Three short shafts in a circuit breaker's latch gear are 126.6 mm long, so that they can be slipped in sideways between plates 129 mm apart, and one end of each must then be caught by a bush that reaches in from the far plate. This part holds that bush, which is 18 mm outside and 17 mm long behind a flange of 24 × 3 mm; it enters a 25 mm hole in the 4 mm plate from outside, and the bush's flange must end 13 mm inside the plate's inner face. The most heavily loaded shaft presses on the bush with about 600 N, some 12 mm inward of the plate's middle, two of the holes are only 45.6 mm apart, and 3,000 parts are needed a year.

The shaft reaches only the inner end of its bush, so the load tilts the holder: 600 N × 12 mm is 7.2 N m. A bush pressed straight into the plate would have 4 mm of support against that. This boss surrounds it for all 17 mm.

Its spigot is 24.95 mm across and 14 mm long, so it passes through the plate and 10 mm beyond, where the bush's flange rests on its end. Outside, a flange of 42 × 3 mm lies on the plate. Tilting about the flange's edge pulls with 7.2 N m / 21 mm = 340 N, shared by two M4 screws in 4.5 mm holes, 34 mm apart. Screws also let the boss go on last and come off again. At 42 mm, two neighbouring flanges clear each other by 3.6 mm.

It is turned from free-cutting bar, with spigot and bore in one chucking so that they run true to each other. The bore has 0.4 mm lead-ins for pressing in the bush. Zinc plating finishes it.

CAD program (CadQuery, mm):

```python
"""Bush boss. Holds a long bush over its whole length. It goes onto its shaft's end from outside, and its flange is screwed to the plate.
z = 0 is the plate's outer face, and z points inward through the plate."""

import cadquery as cq

RUN = 0.05
SMALL_D = 12
BUSH_FLANGE = 3
LONG_BUSH = 20
BUSH_BOSS_D, BUSH_BOSS_FLANGE, BOSS_SCREWS = 25, (42, 3), [(-17, 0), (17, 0)]

edge, lead_in = 0.3, 0.4

thick = BUSH_BOSS_FLANGE[1]
top = LONG_BUSH - BUSH_FLANGE - thick
flange_r = BUSH_BOSS_FLANGE[0] / 2
boss_r = (BUSH_BOSS_D - RUN) / 2
bore_r = SMALL_D / 2 + BUSH_FLANGE

# The half section (r, z), with a chamfer at both ends and at both mouths of the bore
boss = (
    cq.Workplane("XZ")
    .polyline([
        (flange_r - edge, -thick),
        (flange_r, -thick + edge),
        (flange_r, 0),
        (boss_r, 0),
        (boss_r, top - edge),
        (boss_r - edge, top),
        (bore_r + lead_in, top),
        (bore_r, top - lead_in),
        (bore_r, -thick + lead_in),
        (bore_r + lead_in, -thick),
    ])
    .close()
    .revolve(360, (0, 0, 0), (0, 1, 0))
)

# Screw holes through the flange
screws = cq.Workplane("XY").pushPoints(BOSS_SCREWS).circle(4.5 / 2).extrude(-thick)

result = boss.cut(screws)
```
